- The board a skateboarder stands on; it also joins the front and rear trucks.
- Datum: middle of the board, at the level of the underside where the trucks mount. y runs lengthwise.
- Truck mounts: flat pads of 56.5 × 79.5 mm centred at y = ±441. Each has four 10-32 countersunk screws (heads 9.8 mm, 82°) at 41.3 × 63.5 mm, flush with the top.
- Road: 108 mm below datum.
- Wheels: 70 mm across, from 82 to 133 mm either side of the centreline. Axle centres are at y = ±434, 73 mm below datum.
- Each axle turns ±30° about a line through its centre that falls at 50° toward mid-board. No contact allowed.
- Standing face: level over 500 × 200 mm, at most 105 mm above the road including 1 mm of grip tape.
- Load: 1,000 N mid-board, leaving 45 mm to the road.
- Outdoors, wet. Length up to 1,150 mm.
- The wood press bends one way only.
- 20,000 a year.

A flat board on these mounts would put the feet 123 mm up, so the platform has to drop more than 18 mm. I drop it 32 mm through S-bends of 75 mm radius.

Nine maple veneers are pressed to that form at their final 14 mm, so the plies run unbroken through the bends. The router cuts only the outline, edges and holes.

On the 869 mm wheelbase, 1,000 N gives 217 Nm, or 27 MPa across 244 × 14 mm. Sag is about 22 mm at 11 GPa, leaving 54 mm to the road. At 12 mm thick it would leave 41 mm and fail.

The wheels swing up and inward as the board leans. The full width therefore ends in shoulders at y = ±343, and the necks narrow to about 112 mm, with 55 mm radii between.

Edges are rounded 5 mm. The countersinks are 10.2 mm across, which sets the heads 0.2 mm below the wood. A one-way press leaves the platform flat across.

CAD program (FreeCAD, mm):

```python
"""Deck, lying on its riding face: z runs toward the road from the face of the grip tape, so the brief's datum is at z = 15."""

from math import acos, cos, sin, radians, tan
import FreeCAD as App
import Part
from FreeCAD import Vector

DECK_L, DECK_W, DECK_T, EDGE_R = 1041, 244, 14, 5
TONGUE_W, NECK_W, NECK_Y, SHOULDER_Y = 112, 110, 360, 343  # the shoulders are cut back to clear the wheels by 13 at full lock
NOSE_R, NECK_R, SHOULDER_R = 55, 55, 20
DROP, RAMP_Y, BEND_R = 32, 286, 75  # both radii of an S-bend, at the middle ply
RAMP_ANGLE = acos(1 - DROP / (2 * BEND_R))
GRIP_T = 1
UNDERSIDE = GRIP_T + DECK_T
TRUCK_Y, HOLES_X, HOLES_Y, HOLE_D = 441, 41.3, 63.5, 5.2
SCREW_HEAD_ANGLE = 82
SINK_D = 10.2


def deck_outline(height):
    """Plan of the deck: a parallel platform, shoulders, necks that clear the wheels, and round ends."""
    corners = [(DECK_W / 2, SHOULDER_Y), (NECK_W / 2, NECK_Y), (TONGUE_W / 2 + 2, DECK_L / 2)]
    half = corners + [(-x, y) for x, y in reversed(corners)]
    points = [Vector(x, y, 0) for x, y in half + [(-x, -y) for x, y in half]]
    plan = Part.Face(Part.makePolygon(points + points[:1])).extrude(Vector(0, 0, height))
    for (x, y), radius in zip(corners, (SHOULDER_R, NECK_R, NOSE_R)):
        edges = [
            e for e in plan.Edges
            if abs(abs(e.CenterOfMass.x) - x) + abs(abs(e.CenterOfMass.y) - y) < 0.01
        ]
        plan = plan.makeFillet(radius, edges)
    return plan


def deck_layer(depth, thickness):
    """An untrimmed layer of the deck's form that begins at depth below its underside."""
    x = -(DECK_W / 2 + 4)
    ramp_end = RAMP_Y + 2 * BEND_R * sin(RAMP_ANGLE)
    mid_angle = RAMP_ANGLE / 2
    sides = []
    for d in (depth, depth + thickness):
        platform_z = UNDERSIDE + DROP - d
        crest_r = BEND_R + DECK_T / 2 - d
        dip_r = 2 * BEND_R - crest_r
        sides.append([
            Vector(x, 0, platform_z),
            Vector(x, RAMP_Y, platform_z),
            Vector(x, RAMP_Y + crest_r * sin(mid_angle), platform_z - crest_r * (1 - cos(mid_angle))),
            Vector(x, RAMP_Y + crest_r * sin(RAMP_ANGLE), platform_z - crest_r * (1 - cos(RAMP_ANGLE))),
            Vector(x, ramp_end - dip_r * sin(mid_angle), UNDERSIDE - d + dip_r * (1 - cos(mid_angle))),
            Vector(x, ramp_end, UNDERSIDE - d),
            Vector(x, DECK_L / 2 + 4, UNDERSIDE - d),
        ])
    a, b = sides
    profile = [
        Part.LineSegment(a[0], a[1]),
        Part.Arc(a[1], a[2], a[3]),
        Part.Arc(a[3], a[4], a[5]),
        Part.LineSegment(a[5], a[6]),
        Part.LineSegment(a[6], b[6]),
        Part.LineSegment(b[6], b[5]),
        Part.Arc(b[5], b[4], b[3]),
        Part.Arc(b[3], b[2], b[1]),
        Part.LineSegment(b[1], b[0]),
        Part.LineSegment(b[0], a[0]),
    ]
    wire = Part.Wire([curve.toShape() for curve in profile])
    half = Part.Face(wire).extrude(Vector(-2 * x, 0, 0))
    return half.fuse(half.mirror(Vector(0, 0, 0), Vector(0, 1, 0))).removeSplitter()


def mount_holes():
    return [(x * HOLES_X / 2, y * HOLES_Y / 2) for x in (-1, 1) for y in (-1, 1)]


def is_wall(face):
    u0, u1, v0, v1 = face.ParameterRange
    return abs(face.normalAt((u0 + u1) / 2, (v0 + v1) / 2).z) < 0.01


def is_upright(edge):
    return abs(edge.tangentAt((edge.FirstParameter + edge.LastParameter) / 2).z) >= 0.9


DECK_HOLES = [(x, y + end * TRUCK_Y) for end in (-1, 1) for x, y in mount_holes()]

deck = deck_layer(0, DECK_T).common(deck_outline(UNDERSIDE + DROP + 1))

# round the upper and lower rims of the walls
rims = [e for f in deck.Faces if is_wall(f) for e in f.Edges if not is_upright(e)]
deck = deck.makeFillet(EDGE_R, rims)

# truck screws, sunk from the grip side
sink_depth = SINK_D / 2 / tan(radians(SCREW_HEAD_ANGLE / 2))
for x, y in DECK_HOLES:
    position = Vector(x, y, GRIP_T)
    hole = Part.makeCylinder(HOLE_D / 2, UNDERSIDE, position)
    sink = Part.makeCone(SINK_D / 2, 0, sink_depth, position)
    deck = deck.cut(hole.fuse(sink))

result = deck
Part.show(result)
```
